Please design the arm that goes under the wafer in a pair of wafer tweezers. Measure x forward and z outward (down in use), from the grip's inner face.

The upper arm's flat tail, 8.5 mm wide with a round end at x = −16, lies on yours, on a plane through the origin rising 3.7° outward toward the tail. One spot weld, 4 mm across, joins them in the round end and is dressed flush. From x = −8 to 8 its inner face curves away at R240 and rolls on your mirrored curve.

The wafer's back lies on a plane through x = 106.1, z = 1.65, running 2.1° inward toward the front. Stop its rim at x = 106.5; the rim's apex is up to 0.34 mm above that plane. Support it no further than 9 mm in. The upper jaw, shut empty, comes back to x = 106.8 at 0.5 mm above your seat.

Up to 3 N at x = 42 must close the arm by 4.4 mm at the jaw. The seat's front carries up to 9 N. Wafers are picked wet or dry off flat tables, at up to 300 °C. Quantity: 6,000 a year.

Getting under a wafer that lies flat decides the head. The paddle is 0.65 mm thick, bevelled 5° beneath and ramped 20° above, down to a front land of 0.08 mm. It reaches 7.5 mm in, since a longer seat lowers the force needed to hold a level wafer.

The head is cranked 2.1 mm inward, then steps 3.3 mm outward at 72°. Grinding the seat 0.45 mm into the 1.1 mm metal reaches the wafer's plane and leaves a square shoulder 0.5 mm high, above the rim's apex.

A 16 × 2.9 mm window through the step drains liquid. Its side bars are about 1.3 mm wide at the narrowest; 9 N at the front gives 9 × 9.3 / 0.52 = 160 MPa.

The arm is 316L strip, 1.9 mm at the grooved grip and coined to 0.65 mm at the leaf. It closes with about 2 N, and coining hardens the leaf for the 260 MPa it sees when rolled flat.

CAD program (FreeCAD, mm):

```python
"""Lower arm."""

import FreeCAD as App
import Part
from FreeCAD import Vector
from math import radians, sin, sqrt, tan

LENGTH = 130
LAP = 16  # the tail, behind x = 0
SPREAD = 3.7  # each arm's set from the weld plane, trued by hand after welding
SPREAD_R = 240  # the leaves roll onto each other here, which caps their stress in a hard pinch
STRIP = 1.9  # grip
JAW = 1.1  # the neck and the flare taper down to it
LEAF = 0.65  # tail and spring leaf, coined to spring hardness
LEAF_END, GRIP_START, GRIP_END, TAPER_END = 9, 20, 70, 102
BEND_R, RAMP_R = JAW, 20
TAIL_W = 8.5
WAIST_AT, WAIST_W = 20, 6.6
GRIP_AT, GRIP_W = 42, 8
NECK_AT, NECK_W = 78, 4.2
FLARE_AT, FLARE_W = 94, 8.2
HEAD_W, FLARE_SLOPE = 19.5, 0.5  # the flare ends at the lower jaw
WIDTHS = [(TAIL_W / 2 - LAP, TAIL_W), (WAIST_AT, WAIST_W), (GRIP_AT, GRIP_W),
          (NECK_AT, NECK_W), (FLARE_AT, FLARE_W)]
GROOVES, GROOVE_PITCH, GROOVE_DEPTH, GROOVE_R = 40, 1.05, 0.2, 0.5
LOWER_CRANK = 2.1
TOE = 2.1  # each jaw is toed in, to lie flat on the wafer once a carrying pinch of 11 N bows the arms
STEP_AT, STEP_ANGLE, STEP_DROP = 105, 72, 3.3
PADDLE_END, PADDLE = LENGTH - LAP, 0.65
STOP_AT, STOP_R = 106.5, 0.1  # the paddle's ground face ends at a square shoulder, the stop for the wafer's rim
NOSE_W, NOSE_SAG, CORNER_R = 18, 1.6, 2.5
EDGE, BEVEL = 0.08, 5  # land at the paddle's front, and the angle of its underside
LEAD, LEAD_ANGLE = 0.25, 20  # ramp from that land up to the paddle's face
WINDOW_L, WINDOW_W, WINDOW_R = 16, 2.9, 0.6  # corners rounded for the punch
WINDOW_TILT = 25  # the window's long edges stand square to the metal in both bends


def slope(angle):
    return tan(radians(angle))


STEP_FOOT = STEP_AT + STEP_DROP / slope(STEP_ANGLE)
WINDOW_AT = Vector((STEP_AT + STEP_FOOT - JAW * slope(STEP_ANGLE / 2)) / 2, 0, (STEP_DROP + JAW) / 2 - LOWER_CRANK)
RUN_OUT = 16  # sections run on past the outline at both ends
TAIL_X, TIP_X = -LAP - RUN_OUT, PADDLE_END + RUN_OUT
TAIL_Z = -TAIL_X * slope(SPREAD)


def turned(angle, position=Vector()):
    """Placement at position, turned about Y."""
    return App.Placement(position, App.Rotation(Vector(0, 1, 0), angle))


def on_paddle(x):
    """The place at x on the paddle's ground face, with z into the metal."""
    return turned(TOE, Vector(x, 0, JAW - PADDLE + STEP_DROP - LOWER_CRANK - (x - STEP_FOOT) * slope(TOE)))


LEAD_FACE = on_paddle(PADDLE_END - LEAD) * turned(-LEAD_ANGLE)
BEVEL_FACE = on_paddle(PADDLE_END) * turned(BEVEL, Vector(0, 0, LEAD * slope(LEAD_ANGLE) + EDGE))


def arc(centre, start, end):
    """The short arc about centre from start to end."""
    middle = ((start + end) * 0.5 - centre).normalize()
    return Part.Arc(start, centre + middle * (start - centre).Length, end).toShape()


def rounded(points, y):
    """Closed wire at y through points of (x, z, corner radius); the first and the last corner are sharp."""
    places = [Vector(x, y, z) for x, z, _ in points]
    edges = []
    last = places[-1]
    for i, (_, _, radius) in enumerate(points):
        corner = places[i]
        if radius:
            back = (places[i - 1] - corner).normalize()
            ahead = (places[i + 1] - corner).normalize()
            half = back.getAngle(ahead) / 2
            centre = corner + (back + ahead).normalize() * (radius / sin(half))
            start = corner + back * (radius / tan(half))
            end = corner + ahead * (radius / tan(half))
            edges += [Part.makeLine(last, start), arc(centre, start, end)]
            last = end
        else:
            edges.append(Part.makeLine(last, corner))
            last = corner
    return Part.Wire(edges)


def head_z(x):
    """Height of the cranked head's inner face."""
    return -LOWER_CRANK * (x - NECK_AT) / (STEP_AT - NECK_AT)


def bent_section():
    """An arm from the side, with the two bends of its jaw."""
    neck_z = STRIP - (STRIP - JAW) * (NECK_AT - GRIP_END) / (TAPER_END - GRIP_END)
    jaw = STEP_DROP - LOWER_CRANK
    tip = jaw - (TIP_X - STEP_FOOT) * slope(TOE)
    mitre = JAW * slope(STEP_ANGLE / 2)
    return rounded([
        (TAIL_X, TAIL_Z, 0),
        (0, 0, SPREAD_R),
        (NECK_AT, 0, RAMP_R),
        (STEP_AT, -LOWER_CRANK, BEND_R + JAW),
        (STEP_FOOT, jaw, BEND_R),
        (TIP_X, tip, 0),
        (TIP_X, tip + JAW, 0),
        (STEP_FOOT - mitre, jaw + JAW + mitre * slope(TOE), BEND_R + JAW),
        (STEP_AT - mitre, JAW + head_z(STEP_AT - mitre), BEND_R),
        (TAPER_END, JAW + head_z(TAPER_END), RAMP_R),
        (NECK_AT, neck_z, RAMP_R),
        (GRIP_END, STRIP, RAMP_R),
        (GRIP_START, STRIP, 0),
        (LEAF_END, LEAF, RAMP_R),
        (0, LEAF, SPREAD_R),
        (TAIL_X, TAIL_Z + LEAF, 0),
    ], -HEAD_W)


def outline(z):
    """An arm from above: round tail, waist, grip, neck and flare, then the paddle."""
    side = [Vector(x, width / 2, z) for x, width in WIDTHS]
    half = HEAD_W / 2
    nose = PADDLE_END - NOSE_SAG

    tail = Part.Arc(Vector(side[0].x, -side[0].y, z), Vector(-LAP, 0, z), side[0]).toShape()
    waist = Part.BSplineCurve()
    waist.interpolate(Points=side[:4], Tangents=[Vector(1, 0, 0)] * 4, TangentFlags=[True] * 4)
    flare = Part.BSplineCurve()
    flare.interpolate(Points=side[3:] + [Vector(STEP_AT, half, z)],
                      InitialTangent=Vector(1, 0, 0), FinalTangent=Vector(1, FLARE_SLOPE, 0))

    # Corner between the flare and the straight side: find where its arc leaves the flare
    low, high = flare.FirstParameter, flare.LastParameter
    for _ in range(60):
        flare_end = (low + high) / 2
        leave, way = flare.getD1(flare_end)
        way.normalize()
        head_centre = leave + Vector(way.y, -way.x, 0) * CORNER_R
        if head_centre.y < half - CORNER_R:
            low = flare_end
        else:
            high = flare_end
    head = Vector(head_centre.x, half, z)
    foot = Vector(STEP_FOOT, half, z)

    # The paddle's side and front are arcs, with a rounded corner between them
    drop = half - NOSE_W / 2
    side_r = ((nose - STEP_FOOT) ** 2 + drop ** 2) / (2 * drop)
    front_r = ((NOSE_W / 2) ** 2 + NOSE_SAG ** 2) / (2 * NOSE_SAG)
    side_centre = Vector(STEP_FOOT, half - side_r, z)
    front_centre = Vector(PADDLE_END - front_r, 0, z)
    apart = (front_centre - side_centre).Length
    way = (front_centre - side_centre).normalize()
    along = (apart ** 2 + (side_r - CORNER_R) ** 2 - (front_r - CORNER_R) ** 2) / (2 * apart)
    across = sqrt((side_r - CORNER_R) ** 2 - along ** 2)
    nose_centre = side_centre + way * along + Vector(way.y, -way.x, 0) * across
    side_end = side_centre + (nose_centre - side_centre).normalize() * side_r
    front_end = front_centre + (nose_centre - front_centre).normalize() * front_r

    upper = [
        waist.toShape(),
        flare.toShape(flare.FirstParameter, flare_end),
        arc(head_centre, leave, head),
        Part.makeLine(head, foot),
        arc(side_centre, foot, side_end),
        arc(nose_centre, side_end, front_end),
    ]
    front = arc(front_centre, front_end, Vector(front_end.x, -front_end.y, z))
    lower = [edge.mirror(Vector(0, 0, 0), Vector(0, 1, 0)) for edge in reversed(upper)]
    return Part.Wire([tail] + upper + [front] + lower)


arm = Part.Face(bent_section()).extrude(Vector(0, 2 * HEAD_W, 0))
first_groove = GRIP_AT - (GROOVES - 1) / 2 * GROOVE_PITCH
arm = arm.cut([
    Part.makeCylinder(GROOVE_R, 2 * HEAD_W,
                      Vector(first_groove + i * GROOVE_PITCH, -HEAD_W, STRIP - GROOVE_DEPTH + GROOVE_R),
                      Vector(0, 1, 0))
    for i in range(GROOVES)
])
arm = arm.common(Part.Face(outline(-2 * STEP_DROP)).extrude(Vector(0, 0, 4 * STEP_DROP)))

# Drain window through the step
window = Part.makeBox(WINDOW_W, WINDOW_L, 2 * STEP_DROP, Vector(-WINDOW_W / 2, -WINDOW_L / 2, -STEP_DROP))
window = window.makeFillet(WINDOW_R, [e for e in window.Edges if abs(e.CenterOfMass.z) < 1e-6])
arm = arm.cut(window.transformed(turned(-WINDOW_TILT, WINDOW_AT).toMatrix()))

# Ground seat for the wafer, with the shoulder for its rim
seat = Part.makeBox(TIP_X - STOP_AT, 2 * HEAD_W, JAW, Vector(0, -HEAD_W, -JAW))
seat = seat.makeFillet(STOP_R, [e for e in seat.Edges if e.CenterOfMass.Length < 1e-6])
arm = arm.cut(seat.transformed(on_paddle(STOP_AT).toMatrix()))

# Wedge that slips under the wafer
lead = Part.makeBox(JAW, HEAD_W, JAW, Vector(-JAW / 2, -HEAD_W / 2, -JAW))
arm = arm.cut(lead.transformed(LEAD_FACE.toMatrix()))
bevel = Part.makeBox(2 * RUN_OUT, 2 * HEAD_W, STEP_DROP, Vector(-RUN_OUT, -HEAD_W, 0))
arm = arm.cut(bevel.transformed(BEVEL_FACE.toMatrix()))

result = arm
Part.show(result)
```
